- The black nose of a toy puppy, a separate piece so that it needs no paint.
- It sits in a pocket in the muzzle, about 11.4 mm wide and 6.9 mm high, wider above than below. The pocket's floor lies about 2.5 mm under the muzzle's surface.
- A round hole of 4.5 mm leads through the floor. The hole's inner end is 4.2 mm behind the floor.
- A 2 × 6.5 mm tapping screw comes from inside. Its head bears 1.2 mm behind that inner end.
- A child, or its teeth, pulls it forward with 90 N.
- No sharp edge or burr may be felt.
- 200,000 a year.

To stand a 90 N pull without glue, the nose gets a boss on its back and is screwed from inside. The boss is 4.2 mm across and 4.2 mm long, so it ends level with the hole's inner end. The screw reaches 5.3 mm into the nose. Less its 1.6 mm point and the pilot's 0.3 mm lead-in, about 3.4 mm of full thread bites: 90 N / (π × 2 × 3.4 mm) = 4.2 MPa, little for ABS.

The pilot is 6 mm deep and leaves 1.6 mm of plastic under the crown, so the screw cannot come through.

The outline follows the pocket with 0.08 mm of play, and its shape keeps the nose from turning. From the floor it rises 3.4 mm in a soft dome, about 1 mm proud of the muzzle, which gives fingers little to grip. It is moulded in black, drawn forward and parted at its seat. The gate is on the rim and is cut flush, so it disappears in the pocket.

The model, in CadQuery:

```python
"""Nose. x forward, z up; the pocket's floor is at x = 33, and the screw's axis at y = 0, z = -8."""

import math
import cadquery as cq

DRAFT = 0.7
PILOT_D = 1.6
BOSS_D = 4.2
LEAD_IN = 0.3
NOSE_Z, NOSE_SEAT, NOSE_BOSS_END = -8, 33, 28.8
NOSE_OUTLINE = [(0, 3.2), (3.6, 2.9), (5.6, 1.3), (4.1, -1.4), (0, -3.5)]  # one half
NOSE_ROWS = [(NOSE_SEAT, 1), (34.2, 0.98), (35.2, 0.9), (35.9, 0.68), (36.3, 0.38), (36.4, 0.15)]  # x, scale


def tan(degrees):
    return math.tan(math.radians(degrees))


def turned(outline):
    """A solid about the screw's axis, from (distance from the boss's end, radius) points."""
    axis = cq.Workplane("XY", origin=(NOSE_BOSS_END, 0, NOSE_Z))
    return axis.polyline(outline).close().revolve(360, (0, 0, 0), (1, 0, 0))


def post(length, d, draft=DRAFT):
    """A drafted boss or core, d across at its tip."""
    return turned([(0, 0), (0, d / 2), (length, d / 2 + length * tan(draft)), (length, 0)])


def bore(depth, d, draft=0):
    """A hole with a lead-in at its mouth."""
    return turned([(-0.1, 0), (-0.1, d / 2 + LEAD_IN + 0.1), (LEAD_IN, d / 2), (depth, d / 2 - depth * tan(draft)), (depth, 0)])


def pilot(depth):
    """For a tapping screw."""
    return bore(depth, PILOT_D, 0.55)


def loop(points):
    return cq.Wire.assembleEdges([cq.Edge.makeSpline(points, periodic=True, parameters=list(range(len(points) + 1)))])


def smooth(rows, steps=3):
    """More rows, on a fair curve through the given ones."""
    padded = [[2 * a - b for a, b in zip(*rows[:2])], *rows, [2 * b - a for a, b in zip(*rows[-2:])]]
    curve = lambda a, b, c, d, t: b + t / 2 * (c - a + t * (2 * a - 5 * b + 4 * c - d + t * (3 * b - 3 * c + d - a)))
    return [[curve(*column, k / steps) for column in zip(*padded[i : i + 4])] for i in range(len(rows) - 1) for k in range(steps)] + [rows[-1]]


def nose_ring(x, size):
    half = [(y * size, z * size) for y, z in NOSE_OUTLINE]
    return loop([cq.Vector(x, y, NOSE_Z + z) for y, z in half + [(-y, z) for y, z in half[-2:0:-1]]])


nose = (
    cq.Workplane(obj=cq.Solid.makeLoft([nose_ring(*row) for row in smooth(NOSE_ROWS)]))
    .union(post(NOSE_SEAT - NOSE_BOSS_END, BOSS_D))
    .cut(pilot(6))
)

result = nose
```
